Design the first gear of a wheel drive, the one on the motor shaft. Two are needed a year.

Heights are from the outer face of the bulkhead that carries the motor.
- Motor shaft: 12 mm, ending at +18 mm. Its key is 4 mm wide, 16 mm long, and lies from 0 to +16 mm.
- Below the face the shaft runs in a 30 mm hole. The motor's boss ends at −13 mm.
- Mating gear: 63 teeth, module 1, 20 degree pressure angle, hardened, from +2 to +16 mm. Its axis is 43.5 mm away, and it must turn 2.625 times slower than the motor.

The shaft turns at 4,000 rpm in both directions. When the wheel skids, the gear passes 4.7 N m. It runs in grease inside a closed case, and takes shocks whenever the robot is hit.

Ratio and centre distance leave 24 teeth of module 1. At skid the tooth force is 4.7 N m / 12 mm = 390 N. Over the 14 mm shared face that is about 83 MPa at the tooth root, modest for case-hardened 16MnCr5. The hard case is there for wear and shock. The blank is turned, broached and hobbed, then hardened, and its bore is ground.

The teeth are 16 mm wide, 1 mm more than the mating gear at each side, so a small error along the shaft costs no contact.

A set screw can't go through the teeth, so a 10 mm long hub reaches down into the bulkhead's hole and carries an M4 at a right angle to the keyway. The hub is 21 mm across, just under the 21.5 mm root circle, so the hob runs out over it. Between keyway and tooth root 2.8 mm of steel remains.

The part in CadQuery (millimetres):

```python
"""Motor pinion. Its teeth start at z = 0, which lies 1 mm above the bulkhead's outer face; the hub reaches down from there."""

import math
import cadquery as cq

KEYWAY = {4: (2.5, 1.8), 5: (3, 2.3), 6: (3.5, 2.8)}  # DIN 6885: depth in the shaft and in the hub, by key width
KEYWAY_CORNER = 0.5
LEAD_IN = 0.5


def polar(radius, angle, centre=(0, 0)):
    return centre[0] + radius * math.cos(math.radians(angle)), centre[1] + radius * math.sin(math.radians(angle))


def circle_of(diameter, count, first=0, centre=(0, 0)):
    return [polar(diameter / 2, first + 360 * k / count, centre) for k in range(count)]


GEAR_LINE = 30
FIRST_MODULE = 1
PINION_TEETH = 24
PRESSURE_ANGLE, BACKLASH = 20, 0.08
WHEEL_MOTOR = dict(d=80, length=120, boss=30, shaft=12, reach=34, key=4, key_l=16, key_z=24, screw=6, holes=circle_of(64, 3), armature=52, studs=(-70, -95), stud_way=180 - GEAR_LINE)
PINION_W = 16
PINION_HUB_D = 21
PINION_HUB_L = 10


def keyed_bore(d, width, z0, z1):
    """The room of a bore with lead-ins and a keyway toward +x."""
    keyway = (
        cq.Workplane("XY", origin=(0, 0, z0))
        .box(d / 2 + KEYWAY[width][1], width, z1 - z0, centered=(False, True, False))
        .edges("|Z")
        .fillet(KEYWAY_CORNER)
    )
    return (
        cq.Workplane("XZ")
        .polyline([(0, z0), (d / 2 + LEAD_IN, z0), (d / 2, z0 + LEAD_IN), (d / 2, z1 - LEAD_IN), (d / 2 + LEAD_IN, z1), (0, z1)])
        .close()
        .revolve(360, (0, 0, 0), (0, 1, 0))
        .union(keyway)
    )


def gear_outline(module, teeth):
    """Involute teeth, one of them on +x."""
    pitch = module * teeth / 2
    base, tip, root = pitch * math.cos(math.radians(PRESSURE_ANGLE)), pitch + module, pitch - 1.25 * module

    def involute(r):
        pressure = math.acos(min(base / r, 1))
        return math.degrees(math.tan(pressure) - pressure)

    def half(r):
        return 90 / teeth - math.degrees(BACKLASH / 2 / pitch) + involute(pitch) - involute(r)

    def point(r, angle):
        return cq.Vector(*polar(r, angle))

    start = max(base, root + 0.35 * module)
    flank = [(r, half(r)) for r in (start + (tip - start) * k / 4 for k in range(5))]
    foot = min(flank[0][1] + math.degrees(0.3 * module / root), 170 / teeth)
    edges = []
    for middle in (360 * k / teeth for k in range(teeth)):
        sides = []
        for side in (-1, 1):
            face = cq.Edge.makeSpline([point(r, middle + side * a) for r, a in flank])
            fillet = cq.Edge.makeTangentArc(face.startPoint(), face.tangentAt(0) * -1, point(root, middle + side * foot))
            sides.append((fillet, face))
        (fillet_1, face_1), (fillet_2, face_2) = sides
        top = cq.Edge.makeThreePointArc(point(tip, middle - half(tip)), point(tip, middle), point(tip, middle + half(tip)))
        gap = cq.Edge.makeThreePointArc(point(root, middle + foot), point(root, middle + 180 / teeth), point(root, middle + 360 / teeth - foot))
        edges += [fillet_1, face_1, top, face_2, fillet_2, gap]
    return cq.Wire.assembleEdges(edges)


bore = keyed_bore(WHEEL_MOTOR["shaft"], WHEEL_MOTOR["key"], -PINION_HUB_L, PINION_W)
hub = cq.Workplane("XY").circle(PINION_HUB_D / 2).extrude(-PINION_HUB_L)
screw_hole = cq.Workplane("XZ", origin=(0, 0, -PINION_HUB_L / 2)).circle(4 / 2).extrude(-PINION_HUB_D / 2)
pinion = (
    cq.Workplane("XY")
    .add(gear_outline(FIRST_MODULE, PINION_TEETH))
    .toPending()
    .extrude(PINION_W)
    .union(hub)
    .cut(bore)
    .cut(screw_hole)
)

result = pinion
```
